This piece is the joint between a brass lamp's tilting arm and a fixed eye. The eye is 9 mm thick with an 8.0 mm bore. Its near face has a pocket of 7.5 mm radius, 5.2 mm deep, whose flanks stop a 6.5 mm wide bar after 75°. Beyond it come a 2.5 mm washer with a 6.54 × 8.1 mm hole, which must turn with the joint, then springs and an M6 × 1 nut, ending 11 mm past the washer. The arm, an M10 × 1 tube, leaves outwards at 23° above level when the bar is upright, and tilts 45° down and 30° up from there. A 6 mm flex in an 8.9 mm bush with an 11 mm flange enters on the side away from the arm, 50° below level, leaning 15° away from the eye, with an M5 grip screw across it. A 2.5 mm locking pellet sits under the nut. Clamp force reaches 293 N, stop torque 8.4 N m. 1,200 a year.

Ball, stop bar, journal and stud are one piece of C360 brass, turned from bar, so the stop torque crosses no joint between them. The ball is 21 mm across, with a flat 6.5 mm from its centre that bears on the eye.

The bar is 14.6 mm long and 5 mm high. At 8.4 N m each end presses with about 1050 N on 3 × 5 mm, or 70 MPa. Bar and journal flats are both 6.5 mm wide, so one milled contour cuts the two.

The journal is 7.95 mm and ends 0.3 mm below the washer's outer face, so the springs press on the washer.

Arm hole and inlet both run 1.5 mm past the centre, leaving no ridge to rub the flex where it bends. A countersink seats the bush's flange. Between the arm's thread and the flat, 1.5 mm of metal is left.

The model, in CadQuery:

```python
"""Pivot ball, about its centre: z runs along the pivot toward the nut, -y is up, and the arm leaves toward -x."""

from math import cos, radians, sin, sqrt
import cadquery as cq

THREAD_DEPTH = 0.65  # in pitches
EYE_T, EYE_BORE = 9, 8
BALL_R, BALL_FLAT = 10.5, 6.5
FLATS = 6.5  # across the stop bar and the journal
STOP_R = 7.3
STOP_H = 5
STOP_FILLET = 1.6
KEY_T = 2.5
JOURNAL_D, JOURNAL_L, JOURNAL_CHAMFER = EYE_BORE - 0.05, EYE_T + KEY_T - 0.3, 0.3
STUD_M, STUD_P, STUD_L = 6, 1, 22.5
PELLET_L = 2.5
PELLET_HOLE = 2.4
PELLET_Z = 25.5
INLET_DOWN, INLET_OUT = 50, 15  # below level, and away from the eye
INLET_D, INLET_PAST = 9, 1.5  # inlet and arm hole both run past the ball's centre, so that no ridge is left between them
FLANGE_D = 11
GRIP_OFF = 4.4
GRIP_M = 5
ARM_D = 10
ARM_P = 1
ARM_START = 3
ARM_RISE = 23


def radial(angle, centre=(0, 0, 0)):
    """A plane square to a radius of the pivot, looking outward."""
    way = (cos(radians(angle)), -sin(radians(angle)), 0)
    return cq.Plane(origin=centre, xDir=(0, 0, 1), normal=way)


def bore(plane, start, d):
    """A cutter of diameter d, outward from its floor at start above the plane."""
    return cq.Workplane(plane).workplane(offset=start).circle(d / 2).extrude(2 * BALL_R)


def stop_bar():
    return (
        cq.Workplane("XY", origin=(0, 0, BALL_FLAT))
        .circle(STOP_R)
        .extrude(JOURNAL_L)
        .intersect(cq.Workplane("XY").box(FLATS, 2 * BALL_R, 4 * BALL_R))
        .edges("|Z")
        .fillet(STOP_FILLET)
    )


STOP_END, JOURNAL_END, STUD_END = BALL_FLAT + STOP_H, BALL_FLAT + JOURNAL_L, BALL_FLAT + STUD_L
STUD_CHAMFER = THREAD_DEPTH * STUD_P
ARM_ANGLE = 180 - ARM_RISE
BUSH_SEAT = sqrt(BALL_R**2 - FLANGE_D**2 / 4)
down, out = radians(INLET_DOWN), radians(INLET_OUT)
INLET = cq.Plane(
    origin=(0, 0, 0),
    xDir=(sin(down), -cos(down), 0),
    normal=(cos(down) * cos(out), sin(down) * cos(out), -sin(out)),
)
GRIP = cq.Plane(origin=INLET.toWorldCoords((0, 0, GRIP_OFF)), xDir=INLET.zDir, normal=INLET.xDir)
ARM = radial(ARM_ANGLE)
PELLET = radial(180, (0, 0, PELLET_Z))

ball = (
    cq.Workplane("XZ")
    .moveTo(0, -BALL_R)
    .threePointArc((BALL_R, 0), (sqrt(BALL_R**2 - BALL_FLAT**2), BALL_FLAT))
    .lineTo(STOP_R, BALL_FLAT)
    .lineTo(STOP_R, STOP_END)
    .lineTo(JOURNAL_D / 2, STOP_END)
    .lineTo(JOURNAL_D / 2, JOURNAL_END - JOURNAL_CHAMFER)
    .lineTo(JOURNAL_D / 2 - JOURNAL_CHAMFER, JOURNAL_END)
    .lineTo(STUD_M / 2, JOURNAL_END)
    .lineTo(STUD_M / 2, STUD_END - STUD_CHAMFER)
    .lineTo(STUD_M / 2 - STUD_CHAMFER, STUD_END)
    .lineTo(0, STUD_END)
    .close()
    .revolve(360, (0, 0), (0, 1))
)

# one cut shapes the stop bar and the journal's flats
ball = ball.cut(
    cq.Workplane("XY", origin=(0, 0, BALL_FLAT)).circle(BALL_R).extrude(JOURNAL_L).cut(stop_bar())
)

for plane, start, d in (
    (ARM, ARM_START - 1.5 * ARM_P, ARM_D),
    (ARM, -INLET_PAST, ARM_D - ARM_P),
    (INLET, -INLET_PAST, INLET_D),
    (GRIP, 0, GRIP_M),
    (PELLET, STUD_M / 2 - PELLET_L, PELLET_HOLE),
):
    ball = ball.cut(bore(plane, start, d))

seat = cq.Solid.makeCone(
    0, BALL_R, BALL_R, pnt=INLET.toWorldCoords((0, 0, BUSH_SEAT - FLANGE_D / 2)), dir=INLET.zDir
)
result = ball.cut(cq.Workplane(obj=seat))
```
